Two rods bring an actuator's force down past its spring. The block joins them to a single load cell below.

Measured from the block's centre axis and its top face:
- Tie rods: 6 mm, 30 mm either side of the axis. Each ends in a shoulder 7 mm below the top face, then an M4 stud 11 mm long for a lock nut 5 mm high.
- A plastic stop tube surrounds each rod. Its 10 mm foot is pressed 5 mm deep into the top.
- Load cell: M8 stud, 11 mm long, on the axis from below.
- Switch magnet: 6 mm across, 3 mm thick, 14.5 mm from the axis on the line of the rods, its face 3 mm under the top.
- Force: 2.0 kN peak, pull and push, at every step.

The block moves with the leg, so keep it light. Yearly need: four.

This is a short beam: 1.0 kN at each rod, 30 mm from the middle, makes 30 N m. The M8 hole weakens exactly that section. With 20 mm of width and 12 mm of height, 12 mm of metal remains beside the hole and bends at about 104 MPa. That suits 7075 under repeated load.

The 12 mm height also takes the whole 11 mm stud of the load cell. Under each rod's shoulder 5 mm of metal remains, so the M4 stud still passes right through its nut.

Toward the ends the moment falls, so the bar narrows to 14 mm, which leaves 2 mm round each tube seat. It is 74 mm long.

All stepped seats and the 6 mm deep magnet pocket open upward and are milled in one clamping, which keeps the two rods parallel.

CAD program (build123d, mm):

```python
"""Lower block. The origin is the middle of its bottom face; the top face, from which the brief measures, lies at z = 12."""

import math
from build123d import *

MAGNET_D = 6
CLEAR = {2: 2.4, 2.5: 2.9, 3: 3.4, 4: 4.5, 5: 5.5, 6: 6.6, 8: 9}
ROD_D = 6
TIE_R = 30
TIE_SEAT = (7, 20)
TUBE_D = 10
TUBE_SEAT = 5
FLAG_R = 14.5
BLOCK_FLAG_SUNK = 6
YOKE_T = 12
BASE = (Align.CENTER, Align.CENTER, Align.MIN)
HANG = (Align.CENTER, Align.CENTER, Align.MAX)


def outline(corners):
    """A face through corners (x, y, radius)."""
    runs = []
    for k, (x, y, r) in enumerate(corners):
        at = Vector(x, y)
        back, on = ((Vector(*corners[j % len(corners)][:2]) - at).normalized() for j in (k - 1, k + 1))
        half = math.acos(back.dot(on)) / 2
        reach = r / math.tan(half)
        runs.append((at + back * reach, at + (back + on).normalized() * (r / math.sin(half) - r), at + on * reach, r))
    edges = []
    for (a, m, b, r), following in zip(runs, runs[1:] + runs[:1]):
        edges += [Edge.make_three_point_arc(a, m, b)] if r else []
        edges += [Edge.make_line(b, following[0])] if (following[0] - b).length > 1e-6 else []
    face = Face(Wire(edges))
    return face if face.normal_at().Z > 0 else -face


def pin(d, low, high, at=((0, 0),), mode=Mode.ADD):
    """Round stock, or a bore, between two heights."""
    with Locations(*((x, y, low) for x, y in at)):
        Cylinder(d / 2, high - low, align=BASE, mode=mode)


def bore(d, low, high, at=((0, 0),)):
    pin(d, low, high, at, Mode.SUBTRACT)


def drilled(places, d, depth, sink=0):
    """Holes into the faces whose frames are given, with a countersink of that diameter."""
    with Locations(*places):
        Cylinder(d / 2, depth, align=HANG, mode=Mode.SUBTRACT)
        if sink:
            Cone(d / 2, sink / 2, (sink - d) / 2, align=HANG, mode=Mode.SUBTRACT)


def on(points, z=0, frame=Pos()):
    return [frame * Pos(x, y, z) for x, y in points]


def both_halves(corners):
    return outline([*corners, *((x, -y, r) for x, y, r in corners[::-1])])


def cross_bar(rod, end, width):
    return both_halves([(rod + end, end, end - 1), (12, width / 2, 6), (-12, width / 2, 6), (-rod - end, end, end - 1)])


TIE_PAIR = [(-TIE_R, 0), (TIE_R, 0)]
BLOCK_FLAG = Pos(-FLAG_R, 0, YOKE_T)

with BuildPart() as yoke:
    extrude(cross_bar(TIE_R, TUBE_D / 2 + 2, 20), YOKE_T)
    bore(8, 0, YOKE_T)
    bore(CLEAR[4], 0, YOKE_T, TIE_PAIR)
    drilled(on(TIE_PAIR, YOKE_T), ROD_D + 0.1, TIE_SEAT[0])
    drilled(on(TIE_PAIR, YOKE_T), TUBE_D, TUBE_SEAT, TUBE_D + 0.6)
    drilled([BLOCK_FLAG], MAGNET_D + 0.1, BLOCK_FLAG_SUNK)

result = yoke.part
```
